One punch trims the rear leg ends of brackets in 1 mm strip, and this is its die; 12 a year. It presses into a window 66 mm along the strip, 42 across and 42 deep, with 1 mm corner radii.

From the window's centre, x right and y rearward, the cut's outline runs through (-27,1), (1,1), (7,-5), (7,-15), (19,-15), (19,-5), (27,3), (27,15), (-27,15). The punch is 0.015 mm smaller all round, with 1 mm corners. Cutting clearance: 0.075 mm a side.

The strip ends at y = 6, so nothing is cut at the back and the punch is pushed rearward. A heel along its back edge enters 4 mm ahead and must be supported there. The cutting edge enters 1 mm.

About 65 mm of cut gives 65 x 1 x 300 = 19.5 kN. The plate below opens 2 mm wider all round. The customer regrinds the top and shims the piece.

The piece has two jobs: to cut on the front of its outline and to guide the punch on the back. The opening is 0.06 mm outside the given outline wherever it cuts, which makes 0.075 mm to the punch. The back wall stays on the outline, at y = 15, only 0.015 mm behind the heel. The heel therefore bears on it before the cut begins, and side thrust can widen the clearance in front by hardly more than that 0.015 mm.

The heel reaches 5 mm deep, so the 6 mm land guides it all the way. Below the land the opening is about 1 mm wider all round and lets the slug fall. The slug's stem sticks between the two walls 12.12 mm apart, which keeps it from rising with the punch.

Walls are about 6 mm at the thinnest, 5 in the wider part, and the seat backs them. D2 is milled, hardened to 60 HRC, ground outside, then wire-eroded and relieved by sinking. Corner chamfers of 1.5 mm clear the seat's radii.

The model, in CadQuery:

```python
"""Rear trim insert, drawn in its place in the die: the window's centre is at x = -23, y = 49, and the underside at z = 0."""

import cadquery as cq


def rect(x0, x1, y0, y1):
    return [(x0, y0), (x1, y0), (x1, y1), (x0, y1)]


def boxed(points, margin):
    """The rectangle that clears an outline by a margin."""
    xs, ys = zip(*points)
    return rect(min(xs) - margin, max(xs) + margin, min(ys) - margin, max(ys) + margin)


PRESS = 0.015
PITCH = 50
GAP = 12
BLANK = 100
X_PIERCE = 115
X_TRIM = X_PIERCE - 2.5 * PITCH
CUT_GAP = 0.06
LAND = 6
PUNCH_R = 1
NOTCH_END, OVERLAP = 36, 2
LEG_CORNER = 6
TRIM_END = -40
TRIM_BACK = 64
TRIM = [(X_TRIM + x, y) for x, y in [
    (TRIM_END, BLANK / 2), (-GAP / 2 - LEG_CORNER, BLANK / 2), (-GAP / 2, BLANK / 2 - LEG_CORNER), (-GAP / 2, NOTCH_END - OVERLAP),
    (GAP / 2, NOTCH_END - OVERLAP), (GAP / 2, BLANK / 2 - LEG_CORNER), (GAP / 2 + LEG_CORNER + OVERLAP, BLANK / 2 + OVERLAP),
    (GAP / 2 + LEG_CORNER + OVERLAP, TRIM_BACK), (TRIM_END, TRIM_BACK)]]
TRIM_WAY = [(x, min(y, TRIM_BACK - CUT_GAP)) for x, y in TRIM]  # the punch's heel enters first, and slides on the back wall
DIE_RELIEF = 1
PLATE_EDGE = 1
DIE_T = 42
INSERT_WALL, INSERT_CORNER = 6, 1.5


def window(points, height, grow):
    """An upright prism on an outline, grown all round, with rounded corners."""
    return (
        cq.Workplane("XY")
        .polyline(points).close()
        .offset2D(grow, "intersection")
        .extrude(height)
        .edges("|Z").fillet(PUNCH_R + grow)
    )


result = (
    cq.Workplane("XY")
    .polyline(boxed(TRIM, INSERT_WALL + PRESS / 2)).close()
    .extrude(DIE_T)
    .edges("|Z").chamfer(INSERT_CORNER)
    .faces("<Z").edges().chamfer(PLATE_EDGE / 2)  # leads it into its seat
    .cut(window(TRIM_WAY, DIE_T, CUT_GAP))
    .cut(window(TRIM_WAY, DIE_T - LAND, DIE_RELIEF))
)
```
